- The user turns it to set the height of a measuring head. It must slip on its shaft before the gears behind it are overloaded.
- Datum: the side face of the slide block, from which the shaft stands out.
- A fixed bush flange, 40 mm across, stands 4 mm out.
- The shaft is 7.98 mm, for a running fit in a bore of 8. Two steel friction plates, 30 mm across and 3 thick, turn with it and grip the knob between them: the inner plate's gripping face is at 11 mm, the outer one's at 46.
- Disc springs and a nut reach out to 60 mm, the shaft's end to 62.5. They are fitted and set from outside, then hidden by a disc 43 mm across and 2 thick.
- Lifting takes about 0.4 N m; the clutch slips at 0.9.
- The stand passes close behind: 66 mm diameter at most.
- Laboratory, bare hands. 40 a year.

The knob is both handle and clutch disc. At 64 mm diameter it nearly fills the room allowed, and lifting takes 0.4/0.032 = 12.5 N at the rim. That is light enough for a smooth rim with rounded edges.

Its 35 mm thick web ends in two flat faces at 11 and 46 mm, which the plates grip. The bore is a plain 8 mm with no flat or key, so that the knob can slip. The long bore also keeps it running true on the shaft.

On the inside, a recess 44 mm wide and 10 deep covers the bush flange and the inner plate, and the rim ends 1 mm from the block. On the outside, a 36 mm recess lets the 30 mm plate, the springs and a socket for the nut go in. A shallow step of 43.2 mm seats the closing disc, 1.5 mm clear of the shaft's end.

All of this is round about one axis, so it is turned from aluminium 6061 bar and anodised against wear from hands.

CAD program (FreeCAD, mm):

```python
"""Knob.

z = 0 is the rim's inner end, 1 mm out from the slide block's side face, and z runs outward.
KNOB_X and KNOB_HUB_X count from a plane 80 mm inside that face.
"""

import FreeCAD as App
import Part
from FreeCAD import Vector

FAR = 400  # a cut that runs right through
ALL = (-FAR, FAR)
KNOB_D = 64
KNOB_X = (81, 146)
KNOB_CAP_D = 43
KNOB_CAP_T = 2
KNOB_BORE = 8
KNOB_HUB_X = (91, 126)
KNOB_FLANGE_D = 40


def size(span):
    return span[1] - span[0]


def less(span, origin):
    return span[0] - origin, span[1] - origin


def disc(d, span):
    """A cylinder about Z."""
    return Part.makeCylinder(d / 2, size(span), Vector(0, 0, span[0]))


def round_rim(shape, z, radius):
    """Rounds the circular edge at height z."""
    rim = [e for e in shape.Edges if abs(e.CenterOfMass.z - z) < 0.01]
    return shape.makeFillet(radius, rim)


length, hub = size(KNOB_X), less(KNOB_HUB_X, KNOB_X[0])
knob = disc(KNOB_D, (0, length))
knob = round_rim(knob, 0, 1)
knob = round_rim(knob, length, 3)
for bore in (
    disc(KNOB_FLANGE_D + 4, (0, hub[0])),
    disc(KNOB_BORE, ALL),
    disc(KNOB_CAP_D + 0.2, (length - KNOB_CAP_T, length)),
    disc(KNOB_CAP_D - 7, (hub[1], length)),
):
    knob = knob.cut(bore)

result = knob
Part.show(result)
```
